At the robot's rear, one part holds the charging contacts and closes the hole through which fuses are changed. Heights are from the floor, other sizes from the upright axis, all in mm.

The skirt's outer radius runs straight from 253 at height 55 to 249 at 140, then to 224 at 185, with that corner rounded at 100. Its hole is 140 × 60, corners 10, centred at 134. Behind the skirt, M4 inserts wait 19.5° either side of the rear, at 134. The bumper reaches radius 260 and height 94.

The dock's sprung bars, 40 wide, meet two copper strips, 60 × 12 × 3, at heights 118 and 140, faces at 258. Each has M3 screws at ±22 and a middle one for a ring terminal, which must lie on the strip itself. Two 5 mm receivers look back at ±40, height 129.

Expect 7 A and splashes of disinfectant. Yearly need: 200.

The back must follow a skirt that curves both ways, while the contacts need a flat upright face. At 200 a year that suits printing in nylon powder, which also insulates.

A flange 2.5 mm thick and 184 × 76 mm overlaps the hole by 22 mm at the sides and 8 mm above and below, and clears the bumper. A groove 5 mm wide and 1 mm deep runs round the hole. It takes sponge tape of 4 × 1.5 mm, squeezed by a third.

A block of 100 × 42 mm rises from the flange to 257 mm. The copper strips lie 2 mm deep in it, so their faces stand a millimetre proud and 2 mm inside the bumper. Behind them the block is hollowed to a 4 mm wall.

A 24 × 9 mm window behind each strip lets the terminal lie on the copper. No plastic is in that grip, so it can't creep and loosen the joint. The receivers get 5.2 mm holes between the strips' levels.

The tape seals only the flange. Each strip has a gap of 0.3 mm round it and overlaps its window by only 1.5 mm above and below, so fitted dry it would let disinfectant creep in to the terminal and the fuses. Its screws therefore get a smear of neutral-cure alkoxy silicone under their heads, and once it is screwed down, a bead of the same runs all round its edge. This kind doesn't attack copper. The bead stays below the strip's face, which is kept clean. The receivers are glued in all round.

The part in build123d (millimetres):

```python
"""Contact block. Its flange covers the fuse opening. A window behind each contact lets the lug lie on the copper."""

import functools
import math
from build123d import *

PLATE = 4.76
THICK = 6.35
WALL = 2.5
CLEAR = {3: 3.4, 4: 4.5, 5: 5.5, 6: 6.6, 8: 9}  # clearance holes, ISO 273
DOWN = (Align.CENTER, Align.CENTER, Align.MAX)
Y = Vector(0, 1, 0)
Z = Vector(0, 0, 1)
SIDES = (1, -1)  # the robot's left, then its right


def sin(degrees):
    return math.sin(math.radians(degrees))


def cos(degrees):
    return math.cos(math.radians(degrees))


CASTOR_H = 68
BASE_POST_L = 103.5
CHASSIS_Z = CASTOR_H
CHASSIS_TOP = CHASSIS_Z + THICK
TOP_PLATE_Z = CHASSIS_TOP + BASE_POST_L
TOP_PLATE_TOP = TOP_PLATE_Z + PLATE
SKIRT_TOP = TOP_PLATE_TOP + WALL
SKIRT = [(253, 55), (249, 140, 100), (224, SKIRT_TOP, 7)]
BEACON_D = 5
FUSE_OPENING, COVER_Z, COVER, COVER_T, COVER_ANGLE = (140, 60, 10), 134, (184, 76, 12), 2.5, 19.5
COVER_SEAL_W = 4
COVER_SEAL_T = 1.5
COVER_SEAL_FITTED = 1
CONTACT, CONTACT_Y, CONTACT_SUNK, CONTACT_WALL = (60, 12), 257, 2, 4  # the contacts stay 2 inside the bumper
CONTACT_ZS, CONTACT_HOLE_X, CONTACT_BLOCK = (118, 140), 22, (100, 42)
LUG_WINDOW = (24, 9)
HOMING = [(side * 40, sum(CONTACT_ZS) / 2) for side in SIDES]  # receivers beside the contacts steer it backward onto the dock
HEAD_TOP = 1350


def outline(corners, inset=0):
    """A face from corners (x, y) or (x, y, radius); counter-clockwise ones may be moved inward by inset."""
    spots = [Vector(*corner[:2]) for corner in corners]
    moved, radii = [], []
    for k, corner in enumerate(corners):
        come, go = (spots[k] - spots[k - 1]).normalized(), (spots[(k + 1) % len(spots)] - spots[k]).normalized()
        moved.append(spots[k] + Vector(-come.Y - go.Y, come.X + go.X) * (inset / (1 + come.dot(go))))
        radii.append(corner[2] - math.copysign(1, come.cross(go).Z) * inset if len(corner) > 2 else 0)
    face = Face(Wire.make_polygon(moved))
    for spot, radius in zip(moved, radii):
        if radius > 0:
            face = face.fillet_2d(radius, [face.vertices().sort_by_distance(spot)[0]])
    return face


def holes(d, places, plane=Plane.XY, depth=None):
    """Drills the part that is being built: through all, or to a depth under the plane."""
    with Locations(*[plane.location * Pos(*place) for place in places]):
        if depth:
            Cylinder(d / 2, depth, align=DOWN, mode=Mode.SUBTRACT)
        else:
            Hole(d / 2, depth=HEAD_TOP)


def pierce(d, planes, reach=12):
    """Drills a wall of the part that is being built along each plane's normal."""
    with Locations(*[plane.location for plane in planes]):
        Cylinder(d / 2, 2 * reach, mode=Mode.SUBTRACT)


def slab(length, width, radius, height, at=(0, 0, 0), plane=Plane.XY, mode=Mode.ADD):
    """A block with rounded upright corners, in the part that is being built."""
    face = outline([(a * length / 2, b * width / 2, radius) for a, b in ((-1, -1), (1, -1), (1, 1), (-1, 1))])
    extrude(plane.location * Pos(*at) * face, height, mode=mode)


def dome(corners, inset=0, past=0):
    """The solid under a round cover; inset gives its inside, and past carries it on below the rim."""
    (r0, z0), (r1, z1) = corners[0][:2], corners[1][:2]
    low = z0 - past - inset
    face = outline([(-20, low), (r0 + (r0 - r1) / (z1 - z0) * (z0 - low), low), *corners[1:], (-20, corners[-1][1])], inset)
    with BuildPart() as part:
        with BuildSketch(Plane.XZ):
            add(face)
            split(bisect_by=Plane.YZ)
        revolve(axis=Axis.Z)
    return part.part


@functools.cache
def skirt_body(inset=0):
    return dome(SKIRT, inset, past=inset)


def on_skirt(angle, z):
    """The plane that touches the skirt there, x level."""
    point, normal = max(skirt_body().find_intersection_points(Axis((0, 0, z), Y)), key=lambda hit: hit[0].Y)
    out = Vector(sin(angle), -cos(angle))
    return Plane(out * point.Y + Z * z, (cos(angle), sin(angle), 0), out * abs(normal.Y) + Z * abs(normal.Z))


def cover_screws():
    return [on_skirt(180 - side * COVER_ANGLE, COVER_Z) for side in SIDES]


def cover_seal(width, thickness):
    """A frame round the fuse opening, from the floor of its groove toward the skirt."""
    length, height, corner = FUSE_OPENING
    with BuildPart() as part:
        for more, mode in ((COVER_SEAL_W + width / 2, Mode.ADD), (COVER_SEAL_W - width / 2, Mode.SUBTRACT)):
            slab(length + 2 * more, height + 2 * more, corner + more, 60, (0, COVER_Z, -CONTACT_Y), Plane.XZ, mode)
        add(skirt_body(-COVER_SEAL_FITTED), mode=Mode.INTERSECT)
        add(skirt_body(thickness - COVER_SEAL_FITTED), mode=Mode.SUBTRACT)
    return part.part


(length, height), middle = CONTACT_BLOCK, sum(CONTACT_ZS) / 2
with BuildPart() as part:
    slab(*COVER, 60, (0, COVER_Z, -CONTACT_Y), Plane.XZ)
    add(skirt_body(-COVER_T), mode=Mode.INTERSECT)
    slab(length, height, 5, 25, (0, middle, -CONTACT_Y), Plane.XZ)
    add(skirt_body(), mode=Mode.SUBTRACT)
    add(cover_seal(COVER_SEAL_W + 1, COVER_SEAL_T), mode=Mode.SUBTRACT)
    slab(length - 6, height - 6, 2, 25, (0, middle, CONTACT_SUNK + CONTACT_WALL - CONTACT_Y), Plane.XZ, Mode.SUBTRACT)
    for z in CONTACT_ZS:  # a bead of silicone closes the gap round each contact
        slab(CONTACT[0] + 0.6, CONTACT[1] + 0.6, 3.3, CONTACT_SUNK, (0, z, -CONTACT_Y), Plane.XZ, Mode.SUBTRACT)
        slab(*LUG_WINDOW, 2, 25, (0, z, -CONTACT_Y), Plane.XZ, Mode.SUBTRACT)
    holes(CLEAR[3], [(side * CONTACT_HOLE_X, z) for z in CONTACT_ZS for side in SIDES], Plane.XZ)
    holes(BEACON_D + 0.2, HOMING, Plane.XZ)
    pierce(CLEAR[4], cover_screws())

result = part.part
```
